This shell closes a geared servo from below. Origin: hub axis, on the parting plane with the lid; depths go down, in mm.

- Output journal: 10 diameter, at the origin. Its gear, 20 diameter, reaches depth 4.3. A 24 diameter hub face turns outside, from depth 6.2.
- Steel gear pins, 2 diameter, pressed into the lid and reaching depth 7: (15.2, 0), (26.0, 0), (36.8, 0.7), (46.3, -4.5). Gears need depth 5. Each pin end brings up to 30 N.
- Motor: 24 diameter at (64.3, -15), to depth 18.3; hold it. The lid centres its upper end, and a peg there stops it turning.
- Lid screws, 1.7 diameter, to depth 6: (11.7, ±9.3), (43.2, 9.3), (44.7, -15.6), (76, 0.7).
- A separate rear piece fills the wall to depth 10.4 where x > 53 and y < -20, and where x > 80. It has 2 diameter locating holes at (76.5, -28.9) and (81.6, -2.2).
- An upright circuit board, x = 82.4 to 83.4 and y = -26.4 to -4.8, reaches depth 9.5. The cable's plug pushes it toward the hub; back it.
- Three kit pin holes: x = 56, 64, 72; y = 8; depth 8.

200,000 yearly, indoors.

The contents differ in depth, so the shell steps down with them: 6 mm at the hub, 8 mm along the gears, 12 mm at the rear and 19.8 mm under the motor. Walls stay near 1.5 mm, which suits injection-moulded ABS, except in the kit lug and at the feet of three bosses. The lug is 3 mm thick between its pockets, and about 5 mm in the solid corner behind its last hole, which will sink or hold a void. Before the mould is made, that corner needs a 2.5 mm core hole at (75.7, 4.7), from depth 11.9 up to 5.6. The bosses at (46.3, -4.5), (44.7, -15.6) and (76, 0.7) are solid below their holes, which end at depth 7.1 and 6.5. They are about 4 mm thick there and will sink too, so these three holes must go on to depth 10.5, which leaves a 1.5 mm floor.

Since the lid already grips the gear pins, this side only slips over them. Its holes are 2.1 mm, with lead-ins, in bosses that end at depth 5. About 1.5 mm of pin bears there, so 30 N gives 30 / (2 x 1.5) = 10 MPa.

The journal runs directly in a 10.15 mm hole, with no separate bearing. Three ribs close on the motor by 0.04 mm at its lower end, and with their draft by nothing at depth 13.6. They steady it there, while the lid's peg takes its torque.

The screws cut their own thread in 1.4 mm holes. Two 1.85 mm pegs locate the rear piece. The kit holes sit in a lug on the shell's side, with the usual recesses. All of it draws straight out of the mould.

CAD program (build123d, mm):

```python
"""Servo case. The shell that shuts the servo and grips the motor, on z < 0."""

import math
from functools import cache
from build123d import *

PITCH = 8
BEAM_W, BEAM_T = 7.7, 7.8
DRAFT = 0.7
HOLE_D, RECESS_D, RECESS_H = 4.9, 5.7, 0.9
POCKET_WAIST, POCKET_W, POCKET_H = 0.55, 5.6, 2.4  # coring between the holes
AXLE_D, AXLE_ARM = 4.8, 1.85  # the kit's cross axle
CROSS_GRIP = 0.09  # its hole grips the four tips, and drives by the flanks


def polar(radius, angle):
    return Vector(radius * math.cos(math.radians(angle)), radius * math.sin(math.radians(angle)))


def turned(points):
    """A solid of revolution about z, from (radius, z) corners."""
    with BuildPart() as solid:
        with BuildSketch(Plane.XZ):
            Polygon(*points, align=None)
        revolve(axis=Axis.Z)
    return solid.part


def outline(corners):
    """A flat shape from (x, y) or (x, y, radius) corners."""
    clockwise = sum(a[0] * b[1] - a[1] * b[0] for a, b in zip(corners, corners[1:] + corners[:1])) < 0
    with BuildSketch() as shape:
        Polygon(*[corner[:2] for corner in (corners[::-1] if clockwise else corners)], align=None)
        for x, y, radius in [corner for corner in corners if len(corner) == 3]:
            fillet(shape.vertices().sort_by_distance((x, y, 0))[0], radius)
    return shape.sketch.face()


def drafted(face, z0, z1, draft=DRAFT):
    """A flat shape drawn from z0 to z1, narrowing toward z1."""
    with BuildPart() as solid:
        extrude(face, amount=abs(z1 - z0), taper=draft)
    return Pos(0, 0, z0) * (solid.part if z1 > z0 else solid.part.mirror(Plane.XY))


def flared(face, z0, z1):
    """Two cores that widen from +z0 and -z0 toward the faces."""
    with BuildPart() as solid:
        add(drafted(face, z0, z1, -0.55))
        mirror(about=Plane.XY)
    return solid.part


def domed(face, z0, z1, radius):
    """A drafted shape whose upper edge is rounded."""
    with BuildPart() as solid:
        add(drafted(face, z0, z1))
        fillet(solid.faces().sort_by(Axis.Z)[-1].edges(), radius)
    return solid.part


def post(diameter, z0, z1, draft=DRAFT):
    """A round boss or core pin, of that diameter at z0 and narrower toward z1."""
    return turned([(0, z0), (diameter / 2, z0), (diameter / 2 - abs(z1 - z0) * math.tan(math.radians(draft)), z1), (0, z1)])


def peg(diameter, z0, z1, lead=0.3):
    """A straight peg from z0, with a lead-in at z1."""
    return turned([(0, z0), (diameter / 2, z0), (diameter / 2, z1 - math.copysign(lead, z1 - z0)), (diameter / 2 - lead, z1), (0, z1)])


def oblong(x0, x1, y0, y1, radius=None):
    return outline([(x, y, radius) if radius else (x, y) for x, y in ((x0, y0), (x1, y0), (x1, y1), (x0, y1))])


def disc(diameter, at=(0, 0)):
    return Face(Wire.make_circle(diameter / 2, Plane(Vector(at))))


def cross(diameter, arm):
    with BuildSketch() as shape:
        Rectangle(diameter + 1, arm)
        Rectangle(arm, diameter + 1)
        Circle(diameter / 2, mode=Mode.INTERSECT)
    return shape.sketch.face()


@cache
def pin_hole():
    """The kit's pin hole along z, with a recess at both mouths."""
    mouth, floor = BEAM_T / 2 + 0.2, BEAM_T / 2 - RECESS_H
    flare = HOLE_D / 2 + floor * math.tan(math.radians(DRAFT))
    half = [(flare, floor), (RECESS_D / 2 - 0.015, floor), (RECESS_D / 2, mouth), (0, mouth)]
    return turned([(r, -z) for r, z in half[::-1]] + [(HOLE_D / 2, 0)] + half)


@cache
def cross_hole(length=PITCH):
    with BuildPart() as hole:
        extrude(cross(AXLE_D - CROSS_GRIP, AXLE_ARM), amount=length / 2, both=True)
    return hole.part


@cache
def eased_cross_hole(length=PITCH):
    """A cross hole that grips in its middle and has draft toward both mouths."""
    with BuildPart() as hole:
        add([cross_hole(length), flared(cross(AXLE_D + 0.1, AXLE_ARM + 0.1), 2.5, length / 2)])
    return hole.part


@cache
def coring(span=PITCH):
    """The pockets in both faces of a beam, between a hole at the origin and the next one along x."""
    mouth, floor = BEAM_T / 2 + 0.1, BEAM_T / 2 - POCKET_H
    with BuildPart() as pockets:
        add(drafted(oblong(0, span, -POCKET_W / 2, POCKET_W / 2), mouth, floor))
        with Locations((0, 0), (span, 0)):
            add(post(PITCH - POCKET_WAIST - (span < PITCH) * 0.1, mouth, floor, -DRAFT), mode=Mode.SUBTRACT)
        mirror(about=Plane.XY)
    return pockets.part


def bored(solid, holes, at=Location(), crossed=()):
    """The solid with a row of kit holes and the coring between them. crossed: {number of a hole for an axle: its turn}."""
    with BuildPart() as part:
        add(solid)
        cuts = [at * Location(hole, (0, 0, crossed[n])) * eased_cross_hole() if n in crossed else at * Location(hole) * pin_hole() for n, hole in enumerate(holes)]
        for start, end in zip(holes, holes[1:]):
            run = Vector(end) - Vector(start)
            cuts.append(at * Location(start, (0, 0, math.degrees(math.atan2(run.Y, run.X)))) * coring(round(run.length, 3)))
        add(cuts, mode=Mode.SUBTRACT)
    return part.part


def row(count, pitch=PITCH):
    return [(n * pitch, 0, 0) for n in range(count)]


WALL, PEG_D, PEG_PLAY = 1.5, 2, 0.15  # pegs only locate
NOSE_R, NOSE_H, ARM_H, CASE_H, BULGE_H = 12, 6, 8, 12, 19.8  # the nose's radius, then the depths of the four steps
BULGE_R, MOTOR_AT = 16.8, Vector(64.3, -15)
TWIN_LUG = Vector(7 * PITCH, PITCH)
SERVO_SCREWS = [(11.7, 9.3), (11.7, -9.3), (43.2, 9.3), (44.7, -15.6), (76, 0.7)]
BAND_X, BAND_Y, BACK_X, BAND_H = 53, -20, 85, 10.4  # where the end piece takes over from the shells
END_PEGS = [(76.5, -28.9), (81.6, -2.2)]
SERVO_BOARD_X = 82.4
JOURNAL_D = 10
JOURNAL_PLAY = 0.15
MOTOR_D = 24
MOTOR_RIB_TURN = 100
GEAR_PIN_D = 2
GEAR_PIN_L = 14
GEAR_ROOM = 5
SLIP_PIN_D = GEAR_PIN_D + 0.1
LEAD_IN = 0.3
IDLER_HUB_D = 5.6
OUTPUT_RIM = (0.9, 20, 0.1, -4.3, 4.3)
IDLER_RIM = (0.9, 13, 0.3, 0.5, 4.3)
THIRD_PINION, THIRD_WHEEL = (0.9, 10, 0.3, 0.3, 4.85), (0.7, 20, 0.15, -2.7, 0.3)
SECOND_PINION, SECOND_WHEEL = (0.7, 10, 0.35, -2.95, 0.3), (0.6, 27, -0.3, -4.85, -2.95)
FIRST_PINION, FIRST_WHEEL = (0.6, 9, 0.4, -4.85, 2.6), (0.4, 40, -0.35, 2.6, 4.85)
MOTOR_IDLER_RIM = (0.4, 30, -0.35, 2.2, 4.85)
MOTOR_PINION = (0.4, 10, 0.35, 2.1, 4.8)


def centres(a, b):
    """Centre distance of two rims."""
    return a[0] * ((a[1] + b[1]) / 2 + 0.9 * (a[2] + b[2]))


def between(a, to_a, b, to_b):
    """The point at these distances from a and b, left of the line from a to b."""
    span = (b - a).length
    return a + polar(to_a, bearing(a, b) + math.degrees(math.acos((to_a**2 + span**2 - to_b**2) / (2 * to_a * span))))


def bearing(a, b):
    return math.degrees(math.atan2(b.Y - a.Y, b.X - a.X))


IDLER_AT = polar(centres(OUTPUT_RIM, IDLER_RIM), 0)
THIRD_AT = IDLER_AT + polar(centres(IDLER_RIM, THIRD_PINION), 0)
MOTOR_IDLER_AT = MOTOR_AT + polar(centres(MOTOR_PINION, MOTOR_IDLER_RIM), 172)
FIRST_AT = MOTOR_IDLER_AT + polar(centres(MOTOR_IDLER_RIM, FIRST_WHEEL), 137)
SECOND_AT = between(THIRD_AT, centres(THIRD_WHEEL, SECOND_PINION), FIRST_AT, centres(SECOND_WHEEL, FIRST_PINION))
GEAR_PINS = [IDLER_AT, THIRD_AT, SECOND_AT, FIRST_AT]  # pressed into the lid, and borne by the case too


def arm_outline(inset=0.0):
    nose = NOSE_R - inset
    with BuildSketch() as shape:
        Circle(nose)
        add(outline([(0, -nose), (58, -nose), (58, -2.3 - 1.46 * inset), (44.5 - 0.43 * inset, nose), (0, nose)]))
    return shape.sketch.face()


def belly_outline(inset=0.0):
    shift = 1.47 * inset
    return outline([(33.4 + shift, -9.5), (52 + shift, -26.6), (58, -20), (58, -9.5)])


def case_outline(inset=0.0):
    top, bottom, back = 3.6 - inset, -32.4 + inset, BACK_X - inset
    return outline([(26.4 + 2.14 * inset, top, 8.3 - inset), (56.6 + 0.47 * inset, bottom, 17 - inset), (74 - 0.2 * inset, bottom, 8), (back, -27.6 + 0.65 * inset), (back, -2 - 0.4 * inset), (80 - 0.45 * inset, top)])


def end_piece_zone(play=0.0):
    return outline([(BAND_X + play, BAND_Y - play), (BAND_X + play, -40), (90, -40), (90, 3.65), (80 + play, 3.65), (80 + play, BAND_Y - play)])


def twin_lug_outline():
    x0, x1, top = TWIN_LUG.X - BEAM_W / 2, TWIN_LUG.X + 2 * PITCH, TWIN_LUG.Y + BEAM_W / 2
    return outline([(x0, 2.9), (x0, top, 3.7), (x1 + 2, top, 3.7), (x1 + 7.8, 2.9)])


def tail_outline(inset=0.0):
    return oblong(BACK_X - 4, 94 - inset, -13.9 + inset, -3 - inset, 2 - inset)


@cache
def servo_room():
    """The inside of a shell that lies on z > 0."""
    with BuildPart() as room:
        add([drafted(arm_outline(WALL), 0, ARM_H - WALL), drafted(belly_outline(WALL), 0, ARM_H - WALL)])
        add(post(2 * (NOSE_R + 0.3 + WALL), ARM_H, NOSE_H - WALL, 0), mode=Mode.SUBTRACT)
        add([drafted(case_outline(WALL), 0, CASE_H - WALL), drafted(tail_outline(1.2), 0, CASE_H - WALL)])
        add(Pos(MOTOR_AT) * post(2 * (BULGE_R - WALL) - 0.2, CASE_H - WALL, BULGE_H - WALL))
        add(drafted(case_outline(-0.1), 0, BAND_H + 0.1, 0) & drafted(end_piece_zone(), 0, BAND_H + 0.1))
    return room.part


def pin_seat(diameter, mouth, floor):
    """A hole for a gear's pin, with a lead-in."""
    radius, lead = diameter / 2, math.copysign(LEAD_IN, floor - mouth)
    return turned([(0, mouth), (radius + LEAD_IN, mouth), (radius, mouth + lead), (radius, floor), (0, floor)])


def servo_half(seat_d):
    """What both shells have in common, on z > 0."""
    with BuildPart() as half:
        add([domed(arm_outline(), 0, ARM_H, 1.9), domed(belly_outline(), 0, ARM_H, 1.9)])
        add(post(2 * NOSE_R + 0.6, ARM_H, NOSE_H), mode=Mode.SUBTRACT)
        add([domed(case_outline(), 0, CASE_H, 1), domed(tail_outline(), 0, CASE_H, 1), domed(disc(2 * BULGE_R, MOTOR_AT), CASE_H - 1.2, BULGE_H, 1.2)])
        add(bored(drafted(twin_lug_outline(), PITCH - BEAM_T / 2, CASE_H - 0.1), row(3), Pos(TWIN_LUG.X, TWIN_LUG.Y, PITCH)))
        add(servo_room(), mode=Mode.SUBTRACT)
        add(pin_seat(JOURNAL_D + JOURNAL_PLAY, NOSE_H - WALL, ARM_H), mode=Mode.SUBTRACT)
        for centre in GEAR_PINS:
            with Locations(centre):
                add(post(4.4, servo_boss(centre.X) - 1, GEAR_ROOM))
                add([post(IDLER_HUB_D + 0.6, 0, GEAR_ROOM, 0), pin_seat(seat_d, GEAR_ROOM, GEAR_PIN_L / 2 + 0.1)], mode=Mode.SUBTRACT)
        add(drafted(oblong(SERVO_BOARD_X - 1.85, SERVO_BOARD_X - 0.05, -25, -20), CASE_H - 1, 7.8))  # backs the board against the plug's push
    return half.part


def servo_boss(x):
    """Height of the shell's face over a boss at x."""
    return ARM_H if x < 44 else CASE_H


with BuildPart() as half:
    add(servo_half(SLIP_PIN_D))
    with Locations(*END_PEGS):
        add(peg(PEG_D - PEG_PLAY, CASE_H - 1, BAND_H - 2.6))
    for x, y in SERVO_SCREWS:
        with Locations((x, y)):
            add(post(3.9, servo_boss(x) - 1, 0))
            add(post(1.4, 0, ARM_H - WALL, 0.55), mode=Mode.SUBTRACT)
    with Locations(MOTOR_AT):
        with PolarLocations(0, 3, MOTOR_RIB_TURN):  # ribs that grip the motor
            add(drafted(oblong(MOTOR_D / 2 - 0.05, BULGE_R - 0.7, -0.6, 0.6), BULGE_H - 1, CASE_H + 1, 0.55))
with BuildPart() as part:
    add(half.part.mirror(Plane.XY))

result = part.part
```
